On each side of a pallet carrier's frame, a brace has to hold the front end of the side wall against the bridge plate, because the wheel's pivot pin pushes that wall up with as much as 3 kN and would twist the prong. With x from the machine's centre plane and z from the ground, the brace stands on a floor plate at z = 31, meets the side wall's inner face at x = 527, where that wall's top is at z = 63, and meets the bridge's underside at z = 155, which reaches out to x = 456 here. A safety scanner looks past it between z = 64 and 90, so nothing may stand beyond x = 509 in that band; 600 are needed a year, for indoor use.

A straight brace from wall to bridge would cross the scanner's view, so this one is cranked. A low tongue 27 high meets the wall and stays below z = 58. From there a diagonal about 40 wide leans inward to a 45 mm head under the bridge. In the scanner's band it stays inside x = 503.

It is laser-cut from 6 mm S355 and welded on at foot, side and head. If the tongue took the whole 3 kN alone, with a lever of 22 to the knee, it would see 66,000/(6 × 27²/6) = 91 MPa, and the floor weld relieves it further. The inner corner at the knee has a 10 mm radius, because that is where the load turns.

CAD program (FreeCAD, mm):

```python
"""Corner strut. Braces the side wall's front end against the bridge, so that the wheel's load doesn't twist the prong; it stands back from the scanner's view."""

import FreeCAD as App
import Part
from FreeCAD import Vector

HALF_W = 534
DECK_Z = 170
COVER_T = 3
SKIN_T = 2
SCAN_Z = 64
CLEARANCE = 25
PLATE = 6
SIDE_T = 5
BRIDGE_T = 12
FLOOR_Z, FRAME_Z = CLEARANCE + PLATE, DECK_Z - COVER_T
FRAME_X = HALF_W - SKIN_T
SIDE_X = FRAME_X - SIDE_T
BRIDGE_Z = FRAME_Z - BRIDGE_T
STRUT_HEAD_X = (410, 455)
STRUT_FOOT_X = 475
STRUT_KNEE = (505, SCAN_Z - PLATE)

outline = [(STRUT_FOOT_X, FLOOR_Z), (SIDE_X, FLOOR_Z), (SIDE_X, STRUT_KNEE[1]), STRUT_KNEE, (STRUT_HEAD_X[1], BRIDGE_Z), (STRUT_HEAD_X[0], BRIDGE_Z)]
face = Part.Face(Part.makePolygon([Vector(x, -PLATE / 2, z) for x, z in outline + outline[:1]]))
strut = face.extrude(Vector(0, PLATE, 0))

knee = Vector(STRUT_KNEE[0], 0, STRUT_KNEE[1])
result = strut.makeFillet(10, [e for e in strut.Edges if e.CenterOfMass.distanceToPoint(knee) < 0.01])
Part.show(result)
```
